Dust on top of a cylinder barrel must be wiped away ahead of the sliding table. x runs outward from the back of the steel plate on the table's end; heights are from the base.
- Barrel top at 39, flat for 35 mm of width. A steel band 13 mm wide and 0.15 thick lies along its middle.
- Steel plate: 2.5 mm thick, lower edge at 41.
- Behind it, a plastic cap has a recess 36 mm wide and 1.15 deep, open at the bottom, with its roof at 42.2. The plate clamps this part there, with no screws of its own.
- Nothing may reach past the plate's front face.
- Greasy surface, speeds to 1,000 mm/s, 5 to 60 °C.
- Needed: 4,000 a year.

One section does everything, so this is an extruded nitrile profile cut to 36 mm. Nitrile stands the grease, and the length covers the full flat of the barrel.

The root is 1.5 mm thick in a recess of 1.15 mm, so the plate squeezes it by 0.35 mm, or 23%, and that alone holds it. It reaches 1.2 mm up behind the plate.

From the root a lip slants outward and down under the plate's edge; drawn free, it ends 1.6 mm from the plate's back, 0.9 mm short of the front face. It points away from the table, so it pushes dirt ahead instead of riding over it. The lip is drawn free to 38.8, which presses it 0.2 mm onto the barrel and 0.35 mm onto the steel band. The root's underside stays 0.5 mm above the barrel, so only the lip rubs.

The lip is drawn short because fitting moves it outward. The recess pushes the root below the plate's edge 0.35 mm outward, and the steel band, pressing the lip up, swings its end out by another 0.3 mm or so. The fitted lip thus ends at about 1.6 + 0.35 + 0.3 = 2.25 mm, 0.25 mm inside the plate's front face. A lip drawn level with that face would reach about 0.5 mm past it, which is not allowed.

CAD program (FreeCAD, mm):

```python
"""End scraper. The brief's x runs along Y here, and X lies across the barrel. The stopper is the steel plate."""

import FreeCAD as App
import Part
from FreeCAD import Vector

BARREL_TOP_Z = 39
STOPPER_THICKNESS = 2.5
STOPPER_BOTTOM_Z = 41
SCRAPER_LENGTH, SCRAPER_ROOT, SCRAPER_TOP_Z = 36, 1.5, 42.2
SCRAPER_LIP, SCRAPER_WIPE = 0.7, 0.2  # the lip is drawn free, into what it wipes
SCRAPER_INSET = 0.9  # from the stopper's front, as fitting moves the lip outward


def end_scraper_section():
    """Along the barrel from the stopper's back: the root is squeezed behind it, the lip reaches out under it."""
    heel, lip, tip = BARREL_TOP_Z + 0.5, STOPPER_THICKNESS - SCRAPER_INSET, BARREL_TOP_Z - SCRAPER_WIPE
    points = [(-SCRAPER_ROOT, SCRAPER_TOP_Z), (0, SCRAPER_TOP_Z), (0, STOPPER_BOTTOM_Z), (SCRAPER_LIP, STOPPER_BOTTOM_Z),
              (lip, tip + SCRAPER_LIP), (lip, tip), (0, heel), (-SCRAPER_ROOT, heel)]
    return Part.Face(Part.makePolygon([Vector(-SCRAPER_LENGTH / 2, y, z) for y, z in points + points[:1]]))


scraper = end_scraper_section().extrude(Vector(SCRAPER_LENGTH, 0, 0))

result = scraper
Part.show(result)
```
